Four of these hold the two plates of a clock movement parallel, so that its arbors keep their end play.

- The plates are brass, 1.5 mm thick, and their inner faces must stand 27 mm apart. Each has a 4.0 mm hole for every pillar.
- Behind the back plate, at each pillar, lies a steel foot 1.5 mm thick with a 3.4 mm hole. It has to be clamped by the same joint.
- Winding can twist one plate against the other with up to 1 N m. The pillars stand 54 mm from the plates' middle, so each takes about 5 N sideways.
- The plates come apart for cleaning and must go back in the same place.
- 8 mm is free outside each plate.
- Indoors, in damp kitchen air. 80,000 are needed a year.

Two jobs, spacing and locating, go to two different faces. The 6 mm body is 27 mm long between its shoulders, and those alone set the gap. Beyond each shoulder a spigot, 3.95 mm across, centres the plate in its 4.0 mm hole. It is 1.1 mm long, short of the plate's 1.5 mm, so the nut always clamps plate and not spigot.

An M3 thread follows, ending 6.5 mm from the shoulder. At the back that takes plate, foot, a 0.8 mm lock washer and a 2.4 mm nut, 6.2 mm in all. Both ends are alike, so a pillar cannot go in the wrong way round. A relief, 2.3 mm across, lets the thread run out before the spigot.

Free-cutting C360 brass suits an automatic lathe at 80,000 a year and does not rust. Stiffness is ample: 5 N bends the 6 mm body by about a thousandth of a millimetre.

The model, in CadQuery:

```python
"""Pillar."""

import cadquery as cq

PLAY = 0.05
EDGE = 0.15
GAP = 27
PILLAR_D = 6
SPIGOT_D, SPIGOT_L, RELIEF_D, RELIEF_END, STUD_THREAD, STUD_L = 4, 1.1, 2.3, 2.2, 3, 6.5  # the pillars' ends, for M3 nuts

PILLAR = [(0, -STUD_L), (STUD_THREAD, -RELIEF_END), (RELIEF_D, -SPIGOT_L), (SPIGOT_D - PLAY, 0), (PILLAR_D, GAP),
          (SPIGOT_D - PLAY, GAP + SPIGOT_L), (RELIEF_D, GAP + RELIEF_END), (STUD_THREAD, GAP + STUD_L)]


def contour(rows):
    """The (radius, z) corners of a turned piece, with its two ends chamfered."""
    points = [(d / 2, z) for (_, z0), (d, z1) in zip(rows, rows[1:]) for z in (z0, z1)]
    (r0, z0), (r1, z1) = points[0], points[-1]
    return [(r0 - EDGE, z0), (r0, z0 + EDGE), *points[1:-1], (r1, z1 - EDGE), (r1 - EDGE, z1)]


result = (
    cq.Workplane("XZ")
    .polyline([(0, PILLAR[-1][1]), (0, PILLAR[0][1]), *contour(PILLAR)])
    .close()
    .revolve(360, (0, 0, 0), (0, 1, 0))
)
```
